Two of these hold the steel jaw of a pair of pruning shears to its aluminium handle for the tool's life, so we need 400,000 a year.

Take the jaw's outer face as datum. The jaw is 4 mm thick with a 4.2 mm hole, countersunk at 90° to 7 mm at that face. Behind it lies 7 mm of cast aluminium, also with a 4.2 mm hole, ending in a flat front face. The two holes are 12.5 mm apart.

A thumb slide runs flat over the jaw's outer face, so nothing may stand above it. The hand pulls with 300 N, 69 mm from the middle of the pair. The casting's walls share that moment, but assume they might not. No play is allowed. The tool lives outdoors.

No play in two drilled holes means the shank has to fill them after it goes in. Soft C10C wire does that: the blank is cold headed, zinc plated, slipped through and set, and the shank swells to the full 4.2 mm.

The head is a 90° cone, 6.4 mm across, and lies 0.1 mm below the jaw's face, so the thumb slide passes over it. The other end is upset on the aluminium to a flat 5.3 mm disc, 0.9 mm high.

If the casting's walls took nothing, 300 N x 69 mm over 12.5 mm would load each rivet with about 1.65 kN, plus 150 N of direct pull. On 13.9 mm² that is about 130 MPa in shear, which a headed steel shank stands.

CAD program (CadQuery, mm):

```python
"""Rivet."""

import cadquery as cq

HOOK_T = 4
RIVET_HOLE = 4.2
RIVET_END_D = 5.3
RIVET_END_H = 0.9
RIVET_SINK_D, RIVET_HEAD_D = 7, 6.4  # countersunk in the hook's back
UPPER_HALF = 7
RIVET_GRIP = HOOK_T + UPPER_HALF


def rivet_head(shank):
    """The half section of a rivet's head, from the hook's back to a shank of that diameter."""
    return [(0, 0.1), (RIVET_HEAD_D / 2, 0.1), *[(d / 2, (RIVET_SINK_D - d) / 2) for d in (RIVET_HEAD_D, shank)]]


profile = [*rivet_head(RIVET_HOLE), (RIVET_HOLE / 2, RIVET_GRIP), (RIVET_END_D / 2, RIVET_GRIP),
           (RIVET_END_D / 2, RIVET_GRIP + RIVET_END_H), (0, RIVET_GRIP + RIVET_END_H)]

result = cq.Workplane("XZ").polyline(profile).close().revolve(360, (0, 0), (0, 1))
```
